Design the outer foot of a steering gear, which ties the gear's steel tube to the vehicle frame.
- The tube is 35 mm in diameter and horizontal, and this part is welded to it. The mounting plane is 38 mm below the tube's axis.
- Two M10 bolts stand 21.5 mm either side of the axis, 18 mm outboard of the part's inboard face. They come up through posts of the frame, on which this part stands, into nuts on top of its foot, and are tightened from below.
- Above the bolts lies a rubber bellows. Its largest fold, 32.5 mm in radius, is centred 30.5 mm outboard of the same face.
- Side load on the steering lifts or presses the tube here with about 2.8 kN.
- Welding and pressing may leave the bolt holes some tenths of a millimetre out of place.
- It works in mud and salt.
- 10,000 a year.

One 3 mm strip of S355, pierced and bent in a progressive die, gives both plate and foot at this volume. It is weldable, and is zinc plated together with the tube.

The eye is 35.4 mm, so it slides over the tube. A drawn collar 2.5 mm high stands round it where the weld runs. The narrowest plate beside the eye is 6.3 mm wide, so an upward pull gives 2,800 / (2 × 6.3 × 3) = 74 MPa.

The foot is 64 mm wide and turns outboard under the bellows. Its top lies 35 mm below the axis, 2.5 mm clear of the largest fold. The 12 mm holes let M10 bolts find their posts in spite of small errors, and their edges stay 6 mm from the bend, so bending does not distort them.

The weak place is the thin foot, which bends between bolts and plate under an upward pull. That is to be tested.

The part in CadQuery (millimetres):

```python
"""Bracket. The plate's right face is at x = 0, the tube's axis is x."""

from math import acos, atan2, cos, hypot, pi, sin
import cadquery as cq

MOUNT_Z = -38
TUBE_D = 35
PLATE_T = 3
BEND_R = 3
EYE_R = 24
EYE_D = TUBE_D + 0.4
EYE_COLLAR = 2.5
FOOT_HALF, FOOT_L, FOOT_R, KNEE_Z, FOOT_HOLE_X, FOOT_HOLE_Y = 32, 29, 7, -21, 18, 21.5
FOOT_HOLE_D = 12  # ISO 273 coarse; takes up what the welding jig and the press leave


def on_circle(r, angle):
    return r * cos(angle), r * sin(angle)


def bracket_tangent():
    """Where the plate's slanted edge meets its eye."""
    return on_circle(EYE_R, atan2(KNEE_Z, FOOT_HALF) + acos(EYE_R / hypot(FOOT_HALF, KNEE_Z)))


outer, touch = BEND_R + PLATE_T, bracket_tangent()

plate = (
    cq.Workplane("YZ")
    .moveTo(-touch[0], touch[1])
    .threePointArc((0, EYE_R), touch)
    .lineTo(FOOT_HALF, KNEE_Z)
    .lineTo(FOOT_HALF, MOUNT_Z + outer)
    .lineTo(-FOOT_HALF, MOUNT_Z + outer)
    .lineTo(-FOOT_HALF, KNEE_Z)
    .close()
    .extrude(-PLATE_T)
    .edges("|X").edges("<<Z[-2]").fillet(FOOT_R)
)

# A drawn collar stands where the weld bead runs round the tube
collar = cq.Workplane("YZ").circle((EYE_D + PLATE_T) / 2).extrude(EYE_COLLAR)
bore = (
    cq.Workplane("YZ", origin=(-PLATE_T, 0, 0))
    .circle(EYE_D / 2)
    .extrude(PLATE_T + EYE_COLLAR)
)
plate = (
    plate.union(collar)
    .edges("%CIRCLE").edges(cq.selectors.RadiusNthSelector(1)).edges("<X")
    .fillet(PLATE_T / 2)
    .cut(bore)
)

# The bend and the foot, drawn from the bend's axis
foot = (
    cq.Workplane("XZ", origin=(-outer, 0, MOUNT_Z + outer))
    .moveTo(outer, 0)
    .threePointArc(on_circle(outer, -pi / 4), (0, -outer))
    .lineTo(outer - FOOT_L, -outer)
    .lineTo(outer - FOOT_L, -BEND_R)
    .lineTo(0, -BEND_R)
    .threePointArc(on_circle(BEND_R, -pi / 4), (BEND_R, 0))
    .close()
    .extrude(FOOT_HALF, both=True)
    .edges("|Z").fillet(FOOT_R)
)
foot_holes = (
    cq.Workplane("XY", origin=(0, 0, MOUNT_Z))
    .pushPoints([(-FOOT_HOLE_X, -FOOT_HOLE_Y), (-FOOT_HOLE_X, FOOT_HOLE_Y)])
    .circle(FOOT_HOLE_D / 2)
    .extrude(PLATE_T)
)

result = plate.union(foot.cut(foot_holes))
```
